Two mains pins stick out 1 mm below a driver board, and a metal stem with low-voltage leads turns close beneath them; something must keep the two apart, even if a lead strays. Take the board's underside and the point midway between the pins as datum. The pins are 1.6 x 0.4 mm and sit 3.2 mm either side, across the board, which is 15.2 mm wide here and 1.2 mm thick. A 2.9 mm tapping screw already holds the board 9.5 mm along its centre line. The stem ends 7.8 mm below, and leads in a 3.2 mm sleeve must pass over it. The closed box runs warm. The yearly need is 300,000.

A small cap under the existing board screw costs no extra fastener. It is moulded in flame-retardant glass-filled PBT, as it lies against live pins in a warm box.

The body is 10 x 17.8 mm and 2.4 mm thick, which leaves 5.4 mm above the stem for the 3.2 mm sleeve. A room 1.4 mm deep takes the pins and their solder, over a floor of 1 mm. Its walls stand 3 mm from the pins on every side. Along the board a further 1.2 mm of wall makes the path to the open 4.2 mm, before the drop to the stem.

An ear, 6.6 mm wide, reaches to the screw. One screw alone would let the cap swing off the pins, so two lips, 1 mm high, stand astride the board's edges and keep it square.

All of it draws in one direction, so the mould has two plain halves.

The model, in CadQuery:

```python
"""Pin guard."""

import cadquery as cq

BOARD_T = 1.2
TONGUE_W = 15.2
BOARD_SCREW = (-9.5, 0)
GUARD_L = 10
GUARD_H = 2.4
TAP_FREE = 3.3

lip = 1.2
guard = (
    cq.Workplane("XY")
    .rect(GUARD_L, TONGUE_W + 0.2 + 2 * lip)
    .extrude(-GUARD_H)
    .edges("|Z")
    .fillet(0.5)
)
arm = (
    cq.Workplane("XY")
    .center(BOARD_SCREW[0] / 2, 0)
    .slot2D(-BOARD_SCREW[0] + 6.6, 6.6)
    .extrude(-GUARD_H)
)
lips = (  # lips astride the board
    cq.Workplane("XY")
    .pushPoints([(0, side * (TONGUE_W + 0.2 + lip) / 2) for side in (-1, 1)])
    .rect(GUARD_L - 2, lip)
    .extrude(BOARD_T - 0.2)
)
pocket = (
    cq.Workplane("XY")
    .rect(GUARD_L - 2 * lip, TONGUE_W - 2 * lip)
    .extrude(-(GUARD_H - 1))
)
screw_hole = (
    cq.Workplane("XY")
    .center(*BOARD_SCREW)
    .circle(TAP_FREE / 2)
    .extrude(-GUARD_H)
)

result = guard.union(arm).union(lips).cut(pocket).cut(screw_hole)
```
